- The fixed axle on which a drone's landing leg swings through 70°.
- It spans two side plates whose inner faces are 80 mm apart. Datum: midway between them, z toward the stronger plate.
- Stronger plate: a boss from z 28 to 40 with a 14 mm bore, closed behind but for an M4 screw's hole.
- Weaker plate: 4 mm thick from z −40 outward, with an 8 mm bore. An M4 screw and a washer come from outside.
- The leg's two plastic bushes have 14 mm bores and fill z −27.8 to 27.8. The leg must not wander along the axle.
- Worst load: a hard landing puts 4.7 kN across the axle at z 17.
- Ash and dust, no grease. We need 20 a year.

The leg's bushes end 12 mm short of the weaker plate, so something must fill that gap. Turning the axle from 17 mm hexagon bar does it: the hexagon is left standing from z −40 to −28. It keeps the leg in place, shoulders against the plate and gives a spanner hold for the screws.

The running part is 13.9 mm, for 0.1 mm of play in bushes and boss. Taken as a beam between the boss's mouth and the weaker plate, it bends with 4700 × 11 × 57 / 68 = 43 N m. On a section modulus of 264 mm³ that is 164 MPa, comfortable for 7075, which yields near 500.

At the weak end a 7.9 mm spigot stands in the plate. It is 3.8 mm long, so the washer clamps the plate and not the spigot. Both ends are tapped M4, 14 mm deep. Anodising hardens the surface against ash.

The part in CadQuery (millimetres):

```python
"""Cross shaft. The leg's axle, turned from hexagon bar. One end sits in the stronger plate's boss, and its spigot in the other plate"""

import math

import cadquery as cq

FRAME_HALF = 40
FRAME_T = 4
CROSS_D, CROSS_PLAY, CROSS_TAP, CROSS_FLATS, SPIGOT_D, SPIGOT_L = 14, 0.1, 14, 17, 8, FRAME_T - 0.2
BOSS_H = 12

shaft = (
    cq.Workplane("XY")
    .workplane(offset=-FRAME_HALF)
    .circle((CROSS_D - CROSS_PLAY) / 2)
    .extrude(2 * FRAME_HALF)
    .faces("<Z")
    .workplane()
    .circle((SPIGOT_D - CROSS_PLAY) / 2)
    .extrude(SPIGOT_L)
    .faces("<Z or >Z")
    .edges()
    .chamfer(0.4)
)

hexagon = (
    cq.Workplane("XY")
    .workplane(offset=-FRAME_HALF)
    .polygon(6, CROSS_FLATS / math.cos(math.pi / 6))
    .extrude(BOSS_H)
)
shaft = shaft.union(hexagon)

for end in (">Z", "<Z"):
    shaft = shaft.faces(end).workplane().hole(2 * 2, CROSS_TAP)
    shaft = shaft.faces(end).workplane().hole(2 * 1.65, CROSS_TAP + 2)

result = shaft
```
